A micro servo hangs from its rails by this part, which also houses the gears and the output's upper bearing. With the origin at the centre of its lower seam and z up, the rails' top is at z 1.1, outside a 23 × 12 mm bay, with M2 screws on 28 × 7; the body below is 22.9 × 11.9 with a locating lip 21.62 × 10.62, 0.6 high, and M1.2 × 20 case screws at (±10.45, ±4.95) need their heads' underside at z 7. Inside, gears reach z 5.8; a 5 × 8 × 2 bearing lies at x 5.7 from z 6.3, a Ø2.515 bush at x −0.3 from z 5.95 to 7.3, and a Ø1 pin at x −5.9 ends at z 7.1, its gear needing a stop at z 5.95. The horn turns above z 8.9 and brings 84 N sideways at z 12.2 and 0.84 N·m; 10,000 are needed a year.

The bearing, bush and pin must line up with the body below, and the mounts take the full horn load, so I mill this from 6061-T6 and cut the three seats in one clamping.

The tabs are part of the cover. A side load of 84 N at 11.1 above the rails gives 67 N per screw. With a lever of 2.55 to the case wall, a tab 1.2 thick sees about 120 MPa in bending. Their Ø2.5 holes leave room to align M2 screws.

The roof starts at z 6.2 and is 1.5 thick, enough to hold the bush 1.1 deep. The bearing needs more height, so a Ø9 boss rises to z 8.9 and leaves 0.5 round the seat. Between bearing and bush only 0.75 remains, so the bush's seat is held to H7 for a light press. A Ø2.2 boss under the roof is the far gear's stop. Corner notches 0.7 deep sink the screw heads.

CAD program (FreeCAD, mm):

```python
"""Cover."""

import math

import FreeCAD as App
import Part
from FreeCAD import Vector

LENGTH, WIDTH, CORNER_R = 22.9, 11.9, 1
COVER_H = 7.7
WALL = 0.6
INSIDE_R = 1.3  # inside corners, for a 2.5 cutter
PILLAR_R = 1.2  # metal round each case screw
EDGE = 0.25
LEAD_IN = 0.3
FINE_LEAD_IN = 0.15
TAB_SPAN, TAB_T, TAB_Z, TAB_R = 32, 1.2, 1.1, 0.8
TAB_HOLE_D, TAB_HOLES_X, TAB_HOLES_Y = 2.5, 28, 7  # micro servo bay 23 x 12, M2 screws
TAB_SLOT_W, TAB_SLOT_DEPTH, TAB_SINK = 1.8, 2.9, 0.1
BOSS_D, BOSS_H, BOSS_HOLE_D = 9, 1.2, 5.2
NOTCH, NOTCH_DEPTH = 2.2, 0.7
ROOF = 6.2  # underside of the cover's top
SCREWS_X, SCREWS_Y = LENGTH - 2 * CORNER_R, WIDTH - 2 * CORNER_R
SCREW_HOLE_D = 1.3
PIN_CENTRES = 5.6
LAST_CENTRES = 6
OUTPUT_X = 5.7
CENTRE_X = OUTPUT_X - LAST_CENTRES
FAR_X = CENTRE_X - PIN_CENTRES
FAR_PIN_D = 1
PIN_TOP, PIN_MOUTH = 7.2, 0.2
PIN_SLIDE = 0.01
END_PLAY, GEAR_FLOAT = 0.1, 0.15  # along the axis: of the output and over the pins' tips; of the gears on their pins
PIN_SEAT_TOP = PIN_TOP + END_PLAY
COVER_PILOT_D = 0.95
CHIP_ROOM = 0.25
FAR_BORE_TOP = PIN_SEAT_TOP - CHIP_ROOM
BUSH_D = 2.5
BUSH_TOP = 0.45
THRUST_D = 2.2  # a boss round the far pin, under the roof
WHEEL_A_T = 0.6
WHEEL_C_T = 1.2
PROUD = 0.1  # a pinion's ends are its ground thrust faces: the stub stands out of the wheel, and a plain collar out of the teeth
PINION_A_FACE = 1.1
PINION_C_FACE = 2.05
WHEEL_A_Z = BUSH_TOP + PROUD
PINION_A_Z = WHEEL_A_Z + WHEEL_A_T
WHEEL_C_Z = PINION_A_Z + PINION_A_FACE + 2 * PROUD + PINION_C_FACE
THRUST_TOP = WHEEL_C_Z + WHEEL_C_T + PROUD + GEAR_FLOAT
UPPER_BEARING = (5, 8, 2)
SEAT_PRESS = 0.01
SHOULDER_W, RELIEF = 0.4, 0.1  # a seat's shoulder touches the outer ring only


def edges_at(part, z):
    return [e for e in part.Edges if abs(e.CenterOfMass.z - z) < 0.001]


def corners(span_x, span_y):
    return [(sx * span_x / 2, sy * span_y / 2) for sx in (-1, 1) for sy in (-1, 1)]


def screw_places():
    return corners(SCREWS_X, SCREWS_Y)


def tab_hole_places():
    return corners(TAB_HOLES_X, TAB_HOLES_Y)


def rounded_box(length, width, height, radius, x=0, y=0, z=0):
    """A box centred on x, y and standing on z, with its upright edges rounded."""
    box = Part.makeBox(length, width, height, Vector(x - length / 2, y - width / 2, z))
    return box.makeFillet(radius, [e for e in box.Edges if e.BoundBox.ZLength > height / 2])


def through_hole(x, y, diameter):
    return Part.makeCylinder(diameter / 2, COVER_H + BOSS_H + 2, Vector(x, y, -1))


def room_outline():
    """The inside of the cover, which swings round the four screw pillars."""
    x, y = LENGTH / 2 - WALL, WIDTH / 2 - WALL
    pillar = Vector(SCREWS_X / 2, SCREWS_Y / 2, 0)
    reach = PILLAR_R + INSIDE_R
    # Centres of the two inside corners next to a pillar
    ax = x - INSIDE_R
    a = Vector(ax, pillar.y - math.sqrt(reach**2 - (pillar.x - ax) ** 2), 0)
    by = y - INSIDE_R
    b = Vector(pillar.x - math.sqrt(reach**2 - (pillar.y - by) ** 2), by, 0)
    to_a = (a - pillar) * (1 / reach)
    to_b = (b - pillar) * (1 / reach)
    points = [
        Vector(x, a.y, 0),
        a + (Vector(1, 0, 0) - to_a).normalize() * INSIDE_R,
        pillar + to_a * PILLAR_R,
        pillar + (to_a + to_b).normalize() * PILLAR_R,
        pillar + to_b * PILLAR_R,
        b + (Vector(0, 1, 0) - to_b).normalize() * INSIDE_R,
        Vector(b.x, y, 0),
    ]
    # The four corners, counterclockwise
    turns = []
    for sx, sy in ((1, 1), (-1, 1), (-1, -1), (1, -1)):
        turn = [Vector(sx * v.x, sy * v.y, 0) for v in points]
        if sx != sy:
            turn.reverse()
        turns.append(turn)
    edges = []
    for i, p in enumerate(turns):
        for j in (0, 2, 4):
            edges.append(Part.Arc(p[j], p[j + 1], p[j + 2]).toShape())
        edges.append(Part.LineSegment(p[6], turns[(i + 1) % 4][0]).toShape())
    return Part.Face(Part.Wire(edges))


def make_tabs():
    tabs = rounded_box(TAB_SPAN, WIDTH, TAB_T, TAB_R, z=TAB_Z)
    r = TAB_SLOT_W / 2
    for s in (-1, 1):
        inner = s * (TAB_SPAN / 2 - TAB_SLOT_DEPTH + r)
        outer = s * (TAB_SPAN / 2 + TAB_SLOT_DEPTH)
        p1, p2 = Vector(inner, -r, TAB_Z), Vector(outer, -r, TAB_Z)
        p3, p4 = Vector(outer, r, TAB_Z), Vector(inner, r, TAB_Z)
        slot = Part.Wire([
            Part.LineSegment(p1, p2).toShape(),
            Part.LineSegment(p2, p3).toShape(),
            Part.LineSegment(p3, p4).toShape(),
            Part.Arc(p4, Vector(inner - s * r, 0, TAB_Z), p1).toShape(),
        ])
        tabs = tabs.cut(Part.Face(slot).extrude(Vector(0, 0, TAB_T)))
    return tabs


def make_top():
    """The cover's top, with a notch for each screw head."""
    z = COVER_H - NOTCH_DEPTH
    top = Part.makeBox(LENGTH, WIDTH, NOTCH_DEPTH, Vector(-LENGTH / 2, -WIDTH / 2, z))
    for x, y in corners(LENGTH, WIDTH):
        top = top.cut(rounded_box(2 * NOTCH, 2 * NOTCH, NOTCH_DEPTH, NOTCH - CORNER_R, x, y, z))
    return top


cover = rounded_box(LENGTH, WIDTH, COVER_H - NOTCH_DEPTH, CORNER_R)
cover = cover.fuse(make_top()).removeSplitter()
cover = cover.makeChamfer(EDGE, edges_at(cover, COVER_H))
cover = cover.fuse(make_tabs()).removeSplitter()
cover = cover.fuse(Part.makeCylinder(BOSS_D / 2, BOSS_H, Vector(OUTPUT_X, 0, COVER_H))).removeSplitter()
cover = cover.makeChamfer(EDGE, edges_at(cover, COVER_H + BOSS_H))

# Gear room, with a seat for the centre pin's bush, and a thrust boss and a bore for the far pin
cover = cover.cut(room_outline().extrude(Vector(0, 0, ROOF))).removeSplitter()
room_edges = [
    e for e in edges_at(cover, 0)
    if abs(e.CenterOfMass.x) < LENGTH / 2 - WALL + 0.01 and abs(e.CenterOfMass.y) < WIDTH / 2 - WALL + 0.01
]
cover = cover.makeChamfer(LEAD_IN, room_edges)
thrust = Vector(FAR_X, 0, THRUST_TOP)
cover = cover.fuse(Part.makeCylinder(THRUST_D / 2, ROOF - THRUST_TOP, thrust)).removeSplitter()
bush = Vector(CENTRE_X, 0, ROOF)
bore_r = (FAR_PIN_D + PIN_SLIDE) / 2
cuts = [
    Part.makeCylinder(BUSH_D / 2, PIN_SEAT_TOP - ROOF, bush),
    Part.makeCone(BUSH_D / 2 + FINE_LEAD_IN, BUSH_D / 2, FINE_LEAD_IN, bush),
    Part.makeCylinder(COVER_PILOT_D / 2, PIN_SEAT_TOP - THRUST_TOP, thrust),
    Part.makeCylinder(bore_r, FAR_BORE_TOP - THRUST_TOP, thrust),
    Part.makeCone(bore_r + PIN_MOUTH, bore_r, PIN_MOUTH, thrust),
]

# Seat of the MR85 bearing
_, seat_d, seat_h = UPPER_BEARING
seat = Vector(OUTPUT_X, 0, ROOF)
cuts += [
    Part.makeCylinder((seat_d - SEAT_PRESS) / 2, END_PLAY + seat_h, seat),
    Part.makeCylinder(seat_d / 2 - SHOULDER_W, END_PLAY + seat_h + RELIEF, seat),
    Part.makeCone(seat_d / 2 + LEAD_IN, seat_d / 2 - LEAD_IN, 2 * LEAD_IN, seat),
    through_hole(OUTPUT_X, 0, BOSS_HOLE_D),
]
for x, y in screw_places():
    cuts.append(through_hole(x, y, SCREW_HOLE_D))
for x, y in tab_hole_places():
    cuts.append(through_hole(x, y, TAB_HOLE_D))
    sink = Vector(x, y, TAB_Z + TAB_T - TAB_SINK)
    cuts.append(Part.makeCone(TAB_HOLE_D / 2, TAB_HOLE_D / 2 + TAB_SINK, TAB_SINK, sink))
for tool in cuts:
    cover = cover.cut(tool)

result = cover.removeSplitter()
Part.show(result)
```
